Upright plate at the root of both forks on a driverless pallet truck; pallets stop against it. Heights are from the floor with forks raised, widths from the centreline.

- Forks: centred at ±205, each 170 wide, underside at 145, roof from 199 to 205. They butt against the plate.
- Two ribs per fork pass through below the roof. Their outer faces are at 153 and 257, and push rods run between them.
- A lever hub, 25 thick and 43 in radius, turns on the centreline about an axle 46 in front of the load face, at height 216.
- Stiffening ribs stand in front at ±111.5 to 121.5. A lid ends at 684.
- A hand must reach cable ties in front of the plate at heights 330 and 500.
- Sensor leads pass at ±275, height 185, in grommets for 16 mm holes.
- An M18 × 1 pallet sensor must face a middle block 100 wide, at height 168.
- Each fork pulls with about 35 kN, mostly through its ribs.
- 500 a year.

This plate ties forks, ribs and box together, so nearly all its shape is openings. I laser cut it flat from 8 mm S355, 596 mm wide and from 145 to 690 mm high. 8 mm also gives the M5 and M18 threads enough depth without nuts welded on.

- **Fork notches:** 104 mm wide and up to the roof's underside. Each rib lies against a side of the notch and can be welded there, and the rods pass between.
- **Lever slot:** 33 mm wide, 4 mm clear each side, up to 244 mm. The hub cuts the plate's front face up to 236 mm.
- **Hatch:** 150 × 330 mm with 25 mm corners. It passes a hand and stays clear of the stiffening ribs, with four M5 threads for a cover.
- **Sensor:** 35 mm off centre. Its 18 mm face ends at 44 mm, inside a block that reaches 50 mm.

CAD program (OpenSCAD, mm):

```openscad
// Heel plate.

$fn = 96;

SIDES = [-1, 1];
FORK_TOP = 205;
FORK_H = 60;
FORK_W = 170;
FORK_X = 205;
FORK_T = 6;
FORK_Z = FORK_TOP - FORK_H;
FORK_ROOF = FORK_TOP - FORK_T;
FORK_INSIDE = FORK_W / 2 - FORK_T;
HEEL_T = 8;
HEEL_HALF = 298;
HEEL_TOP = 690;
HATCH_Z = 465;
HATCH = [150, 330];
HATCH_SCREWS = [174, 300];
RIB_X = 237;
RIB_T = 20;
PIPE_X = FORK_X + FORK_INSIDE - 5;
PIPE_Z = 185;
HEEL_SENSOR = [-35, 168];  // faces the middle block of a pallet to EN 13698
HEEL_HOLE = 16;
HEEL_HOLE_X = PIPE_X - 4;
SHAFT_Z = 216;
LEVER_WAY = 33;
eps = 0.1;

// The corners of a rectangular hole pattern.
module grid(size) {
    for (i = SIDES, j = SIDES)
        translate([i * size[0] / 2, j * size[1] / 2]) children();
}

module rounded_rectangle(size, r) {
    offset(r = r) square([size[0] - 2 * r, size[1] - 2 * r], center = true);
}

notch = RIB_X + RIB_T - FORK_X;

module plate_outline() {
    difference() {
        hull()
            for (s = SIDES) {
                translate([s * (HEEL_HALF - 4), FORK_Z + 4]) circle(r = 4);
                translate([s * (HEEL_HALF - 10), HEEL_TOP - 10]) circle(r = 10);
            }
        for (s = SIDES)
            translate([s * FORK_X - notch, FORK_Z - eps])
                square([2 * notch, FORK_ROOF - FORK_Z + eps]);
    }
}

rotate([90, 0, 0])
    linear_extrude(height = HEEL_T)
        difference() {
            plate_outline();
            // way of the lever arm's hub
            translate([0, FORK_Z])
                rounded_rectangle([LEVER_WAY, 2 * (SHAFT_Z + 28 - FORK_Z)], 6);
            // for the hand that ties the sensors' leads
            translate([0, HATCH_Z]) {
                rounded_rectangle(HATCH, 25);
                grid(HATCH_SCREWS) circle(r = 2.5);
            }
            for (s = SIDES)
                translate([s * HEEL_HOLE_X, PIPE_Z]) circle(d = HEEL_HOLE);
            translate(HEEL_SENSOR) circle(r = 9);
        }
```
